Please design the rim of a hand tambourine for dry and damp classrooms, 50,000 a year.

- Outside diameter 200 mm; height at most 50 mm with the skin on.
- A 0.25 mm skin is glued over the top edge and 14 mm down the outside. Trim reaches 16 mm down.
- Five pairs of loose 37 mm discs sit at 60, 120, 180, 240 and 300 degrees. A pair is 8 mm thick and needs 4 mm of axial play. Their rims must not rub when the discs are level.
- Pins are ring-shank nails, 1.6 × 35 mm, parallel to the axis at 97 mm radius. They enter from the open edge. The 2.4 mm, 90 degree head sits flush, and the last third must grip.

The player holds the rim at 0 degrees with a fingertip through it. Loads are a 100 N squeeze across the rim and a 90 N outward pull on any disc.

With the pins at 97 mm radius, a 6 mm wall puts them in its middle. I wind the ring from glued 1.6 mm hardwood veneer and turn it true, so no joint runs through the wall.

Each slot is 12 mm high for the pair and its travel, and 44 mm long to clear the discs. The 10 mm rail below it sees 90 × 44 / 4 = 990 N·mm, about 17 MPa. Above the slot the nail has 13 mm of wood, more than its ringed third. A height of 45 mm leaves 10 mm over the tip.

The 1.4 mm pilots are drilled to the nail's full length and countersunk. Edge radii of 1.5 mm spare skin and hand, and leave a 3 mm flat for the nail heads.

The finger hole is 18 mm, with both mouths chamfered. A 100 N squeeze gives 21 MPa there and 35 on a rail alone, against 60 or more.

The model, in CadQuery:

```python
"""Hoop."""

import cadquery as cq

HOOP_D = 200
HOOP_H = 45
WALL = 6
EDGE_R = 1.5
RAIL = 10  # wood between the slots and the open edge
SLOT_L, SLOT_H = 44, 12
FINGER_D, FINGER_Z = 18, 17  # finger hole in the grip
FINGER_CHAMFER = 1.5  # on both its mouths
PILOT_D = 1.4  # the root of the pins' rings; drilled through the rail and on beyond the slot
GRIP_AT = -82.5  # degrees from +x: the one place in six that has no jingles
PAIRS, PITCH = 5, 60
STATIONS = [GRIP_AT + PITCH * (k + 1) for k in range(PAIRS)]
HOOP_R = HOOP_D / 2
MID_R = HOOP_R - WALL / 2
SLOT_Z = RAIL + SLOT_H / 2
PIN_L = 35
PIN_HEAD_D = 2.4

hoop = (
    cq.Workplane("XY")
    .circle(HOOP_R)
    .circle(HOOP_R - WALL)
    .extrude(HOOP_H)
    .edges("%CIRCLE")
    .fillet(EDGE_R)
)

slot = (
    cq.Workplane("YZ", origin=(HOOP_R, 0, SLOT_Z))
    .slot2D(SLOT_L, SLOT_H)
    .extrude(-2 * WALL)
)
for angle in STATIONS:
    hoop = hoop.cut(slot.rotate((0, 0, 0), (0, 0, 1), angle))

r, land = FINGER_D / 2, WALL / 2 - FINGER_CHAMFER
finger = (
    cq.Workplane("XY", origin=(MID_R, 0, FINGER_Z))
    .polyline([(land + WALL, 0), (land + WALL, r + WALL), (land, r),
               (-land, r), (-land - WALL, r + WALL), (-land - WALL, 0)])
    .close()
    .revolve(360, (0, 0, 0), (1, 0, 0))
)
hoop = hoop.cut(finger.rotate((0, 0, 0), (0, 0, 1), GRIP_AT))

# seen from below, the angles run the other way
hoop = (
    hoop.faces("<Z")
    .workplane(origin=(0, 0, 0))
    .polarArray(MID_R, -STATIONS[0], -PITCH, PAIRS, fill=False)
    .cskHole(PILOT_D, PIN_HEAD_D, 90, depth=PIN_L)
)

result = hoop
```
